A pallet dispenser stands on two posts, which are joined near the floor and at the top. The lower joint also bears the cylinder that lifts the pallet stack.

- Posts: flat steel faces, 200 mm wide, facing each other 1610 mm apart. The piece meets both squarely, is centred on them and is joined to them for good.
- Lower place: the piece's underside is 60 mm above the floor. A 15 mm seat plate lies on its top face. The cylinder presses down there with up to 7.4 kN at mid-span, 140 mm to one side of the piece's centre line.
- The cylinder's seat may lie no higher than 180 mm above the floor.
- Upper place: spacing only; the same piece should serve.
- Painted after welding, dry hall.
- 60 a year.

The off-centre cylinder bends and twists the piece at once, so a closed section is right. Square tube of 100 x 100 x 4 in S235 is sawn to 1610 and welded to both posts. From 60 above the floor it reaches 160, and the 15 mm seat ends at 175, inside the limit.

Taken as freely supported, it bends with 7.4 kN x 1.61 m / 4 = 3.0 kN m. Its section modulus of about 45,000 mm³ gives 66 MPa. The offset adds 7.4 x 0.14 = 1.0 kN m of torque, half to each end, or about 7 MPa of shear in the walls. An open channel would twist far more.

Once both ends are welded shut, the air inside has no way out. An 8 mm hole in the lower face, 100 from one end, vents it. It lies where bending is small.

The upper piece carries little, but a second size would save only a little steel.

The model, in FreeCAD:

```python
"""Magazine cross. It runs along x from one post's face; z = 0 is its centre line, 50 above its underside and so 110 above the floor in the lower place."""

import FreeCAD as App
import Part
from FreeCAD import Vector

DOWN = Vector(0, 0, -1)

SHS_100 = (100, 100, 4)
MAGAZINE_INNER = 805


def rounded_bar(wide, high, radius, length):
    """A solid bar along x from 0, centred on the x axis, with its long edges rounded."""
    bar = Part.makeBox(length, wide, high, Vector(0, -wide / 2, -high / 2))
    return bar.makeFillet(radius, [e for e in bar.Edges if e.BoundBox.XLength > length / 2])


def tube(section, length, *holes):
    """A hollow section (wide, high, wall) along x from 0. Each of holes is (diameter, face, spots along and across), through one wall."""
    wide, high, thick = section
    piece = rounded_bar(wide, high, 2 * thick, length)
    piece = piece.cut(rounded_bar(wide - 2 * thick, high - 2 * thick, thick, length))
    for d, face, spots in holes:
        for x, across in spots:
            centre = Vector(x, face.y * (wide - thick) / 2 or across, face.z * (high - thick) / 2 or across)
            start = centre - face * (thick / 2 + 1)
            piece = piece.cut(Part.makeCylinder(d / 2, thick + 2, start, face))
    return piece


result = tube(SHS_100, 2 * MAGAZINE_INNER, (8, DOWN, [(100, 0)]))
Part.show(result)
```
